In the little finger of a robot hand, a bar makes the middle joint fold with the knuckle; it links two fixed 2.5 mm pins that are 29.47 mm apart and turns on both. At the knuckle end it works in a slot 2.2 mm wide. At the other end its pin sits 5 mm from the middle joint's axis, round which lies a spring coil 4.7 mm in outside diameter, in the bar's own plane; with the finger open, that axis is 3.6 mm to one side of the line between the pins. Someone pulling at the fingertip puts 222 N of tension on the bar. The rooms are dry, and the yearly need is 200.

A flat link with two holes is quickest to cut by laser from 2 mm sheet. That thickness leaves 0.2 mm in the slot. The laser cuts the outline only: its edge is too rough for a bearing and, in 42CrMo4, hard on a reamer, which would also follow the hole it finds. So both eyes are drilled and reamed to 2.51 mm in a jig, whose bushes set their distance.

The eyes are 4 mm across. Their two sides together give 2 × 0.745 × 2 = 2.98 mm², so 222 N makes 75 MPa.

A straight shank 2.4 mm wide would pass the spring with 3.6 − 1.2 − 2.35 = 0.05 mm, which is too little. I lean the shank away from the joint, by 0.7 mm at that end, and the gap grows to nearly 0.7 mm. The offset adds some bending: 222 × 0.7 ÷ 1.92 = 81 MPa on top of 46 in the shank.

Quenched and tempered 42CrMo4 carries that easily and gives the eyes a hard running surface. Nickel plating keeps rust away. The blank is plated before its eyes are drilled, as 5 µm of nickel on the wall of a finished eye would take all of its 0.01 mm of play on the pin. The eyes stay bare steel, and are greased.

The model, in FreeCAD:

```python
"""Little bar."""

import FreeCAD as App
import Part
from FreeCAD import Vector
import math

X = Vector(1, 0, 0)


def polar(radius, degrees):
    """A point of a linkage's plane: the real part is dorsal, the imaginary part distal."""
    a = math.radians(degrees)
    return complex(radius * math.cos(a), radius * math.sin(a))


PIN_RUN = 2.51  # a link's eye on its pin
PROXIMAL, LEVER = 30, 5
ANCHOR, LEVER_ANGLE, LUG_R = polar(4.5, 59), 149, 2  # pivots of the crossed bar
BAR_T = 2
BAR_W = 2.4
BAR_SET = 0.7
NECK_R = 1

length = abs(1j * PROXIMAL + polar(LEVER, LEVER_ANGLE) - ANCHOR)
thickness = BAR_T
aside = BAR_SET

along = Vector(0, -aside, length).normalize()
across = Vector(0, length, aside).normalize()


def neck(z, y, up):
    """The fillet from the lug at height z to the side that passes y beside its pivot:
    its end on the lug, its middle and its end on the side."""
    pivot = Vector(-thickness / 2, 0, z)
    out = across * math.copysign(1, y)
    reach = abs(y) * across.y + NECK_R
    rise = math.sqrt((LUG_R + NECK_R) ** 2 - reach ** 2)
    to_centre = out * reach + along * (up * rise)
    centre = pivot + to_centre
    on_lug = pivot + to_centre * (LUG_R / (LUG_R + NECK_R))
    on_side = centre - out * NECK_R
    middle = centre + ((on_lug - centre) + (on_side - centre)).normalize() * NECK_R
    return on_lug, middle, on_side


low_right = neck(0, BAR_W / 2, 1)
low_left = neck(0, -BAR_W / 2, 1)
top_right = neck(length, BAR_W / 2 - aside, -1)
top_left = neck(length, -BAR_W / 2 - aside, -1)

blank = Part.Wire([
    edge.toShape()
    for edge in (
        Part.Arc(*low_right),
        Part.LineSegment(low_right[2], top_right[2]),
        Part.Arc(top_right[2], top_right[1], top_right[0]),
        Part.Arc(top_right[0], Vector(-thickness / 2, 0, length + LUG_R), top_left[0]),
        Part.Arc(*top_left),
        Part.LineSegment(top_left[2], low_left[2]),
        Part.Arc(low_left[2], low_left[1], low_left[0]),
        Part.Arc(low_left[0], Vector(-thickness / 2, 0, -LUG_R), low_right[0]),
    )
])
bar = Part.Face(blank).extrude(X * thickness)

for z in (0, length):
    bar = bar.cut(Part.makeCylinder(PIN_RUN / 2, thickness, Vector(-thickness / 2, 0, z), X))

result = bar
Part.show(result)
```
